Behind the front wall of a mini centrifuge, one part carries the lid latch and the knob's circuit board. 10,000 a year are needed.

Datum: the knob's axis at the board's rear face.

- Housing: two bosses point down, 20 mm to each side, ending 5.5 mm up and 18 mm back, with pilots for 2.9 mm screws.
- Board, 52 x 30 mm: 2.2 mm tapping screws 16.5 mm to each side. The display's flex and snap legs at its middle must be reachable from behind.
- Latch axle, 2.3 x 30 mm: 13 mm down, 1.3 mm back. It rocks, and is laid in from the front before the board.
- Latch spring, 4 mm inside: seat 25.5 mm up, 4.7 mm back; up to 6 N.
- Release button, 23 mm wide: 25 mm up, its rear edge 6 mm ahead of the datum. Stop it after 2 mm, against 8 N.
- The housing's bowl lies 8 mm back, at 29 mm up and 10 mm to each side.

Latch, spring, button stop and board have to line up with each other, so one ABS moulding locates them all. Its 2.2 mm plate stands 4.7 mm behind the board.

Two cradles, open to the front, take the latch's axle. The board closes them with 0.15 mm to spare, so the axle needs no clips. A 3.4 mm stem centres the spring. Two ribs, 8.7 mm long, meet the button after its 2 mm.

Two shelves reach back under the housing's bosses, with 3.2 mm screw holes. A press of 8 N on the button acts 19 mm above them, a moment of 152 N mm. Two gussets, 1.6 mm thick, therefore run from the shelves to the plate's top. They end about 0.3 mm off the bowl, which backs them up if the plate bends. About 2 mm below their ends, their inner edges come within 0.1 mm of it, so some mouldings may already touch there.

A 12 x 20 mm window behind the knob passes the flex and gives access to the snap legs. Both shelf holes run upright, so one slide in the mould forms them.

CAD program (CadQuery, mm):

```python
"""Front frame.

The origin is on the knob's axis at the plate's front face, 4.7 mm behind the brief's datum; x runs across, y up and z to the front.
Names in _Y and _Z are places in the whole machine: Y runs to the rear from the rotor's axis, Z upward. FRAME_SCREWS holds X and Y of the same kind.
"""

import math
import cadquery as cq

BOSS_Z = 36
FRAME_SCREWS = [(-20, -61), (20, -61)]
BUTTON_Y = -85
BUTTON_Z = 55.5
BUTTON_W = 23
BUTTON_ARCH = 1
STROKE = 2
PIVOT_Y = -77.7
PIVOT_Z = 17.5
AXLE_D = 2.3
AXLE_L = 30
LATCH_Z = 56
LATCH_H = 8.4
LATCH_STEM = 3.4
FRAME_Y, FRAME_T, FRAME_W, FRAME_FOOT, FRAME_REST, FRAME_WINDOW = -74.3, 2.2, 58, 14.6, 3, (12, 20)
KNOB_Y = -80.6
KNOB_Z = 30.5
BOARD_T = 1.6
KNOB_SCREWS = [(-16.5, 0), (16.5, 0)]


def tan(degrees):
    return math.tan(math.radians(degrees))


def post(d, z0, z1, draft=0.5):
    """A round post or core pin, d across at z0, that narrows toward z1."""
    r = d / 2
    return (
        cq.Workplane("XZ")
        .polyline([(0, z0), (r, z0), (r - abs(z1 - z0) * tan(draft), z1), (0, z1)])
        .close()
        .revolve(360, (0, 0, 0), (0, 1, 0))
    )


def rib(w, t, z0, z1, draft=0.5):
    """A rectangular rib, w by t at z0, that narrows toward z1."""
    less = 2 * abs(z1 - z0) * tan(draft)
    return (
        cq.Workplane("XY", origin=(0, 0, z0))
        .rect(w, t)
        .workplane(offset=z1 - z0)
        .rect(w - less, t - less)
        .loft(ruled=True)
    )


def frame_holes():
    holes = cq.Workplane("XZ", origin=(0, BOSS_Z - KNOB_Z + 0.5, 0))
    return holes.pushPoints([(x, FRAME_Y - y) for x, y in FRAME_SCREWS]).circle(1.6).extrude(40)


def make_front_frame():
    """Carries the latch and the knob board, which shuts the latch's axle in its cradles; its gussets back onto the bowl."""
    half, foot, top, shelf = FRAME_W / 2, FRAME_FOOT - KNOB_Z, LATCH_Z + LATCH_H / 2 + 0.8 - KNOB_Z, BOSS_Z - KNOB_Z
    board, reach = FRAME_Y - KNOB_Y - BOARD_T, FRAME_Y - FRAME_SCREWS[0][1] - 4.5

    gusset = (
        cq.Workplane("YZ")
        .polyline([
            (shelf - 15, -FRAME_T),
            (top - 1, -FRAME_T),
            (top - 1.5, -FRAME_REST),
            (shelf - 1, reach / 2),
            (shelf - 1.5, reach + 4),
        ])
        .close()
        .extrude(1, both=True)
        .intersect(rib(1.6, 2 * FRAME_W, -FRAME_T, reach))
    )
    cradle = rib(2.6, AXLE_D + 3.2, 0, board).cut(
        rib(4, AXLE_D + 0.2, board, FRAME_Y - PIVOT_Y - AXLE_D / 2 - 0.05)
    )
    stop = rib(1.6, 4, 0, FRAME_Y - BUTTON_Y - STROKE)  # stops for the button
    ledge = rib(17.5, FRAME_T + 0.2, -FRAME_T, reach)

    frame = (
        cq.Workplane("XY")
        .polyline([
            (-half, foot),
            (half, foot),
            (half, 14),
            (BUTTON_W / 2 + 1, top),
            (-BUTTON_W / 2 - 1, top),
            (-half, 14),
        ])
        .close()
        .moveTo(0, 0)
        .rect(*FRAME_WINDOW)  # the display's flex comes through here, and its snap legs are freed from here
        .extrude(-FRAME_T)
        .edges("|Z")
        .fillet(2)
    )
    frame = frame.union(post(LATCH_STEM, 0, 2.5).translate((0, LATCH_Z - KNOB_Z, 0)))
    for side in (-1, 1):
        frame = (
            frame
            .union(cradle.translate((side * (AXLE_L - 2.8) / 2, PIVOT_Z - KNOB_Z, 0)))
            .union(stop.translate((side * (BUTTON_W - 1) / 2, BUTTON_Z - BUTTON_ARCH / 2 - KNOB_Z, 0)))
            .union(ledge.translate((side * 17.5, shelf - FRAME_T / 2, 0)))
            .union(gusset.translate((side * 10, 0, 0)))
        )
    for x, y in KNOB_SCREWS:
        frame = frame.union(post(5.2, 0, board).translate((x, y, 0)))
    pilots = cq.Workplane("XY").pushPoints(KNOB_SCREWS).circle(0.9).extrude(5, both=True)
    return frame.cut(pilots).cut(frame_holes())


result = make_front_frame()
```
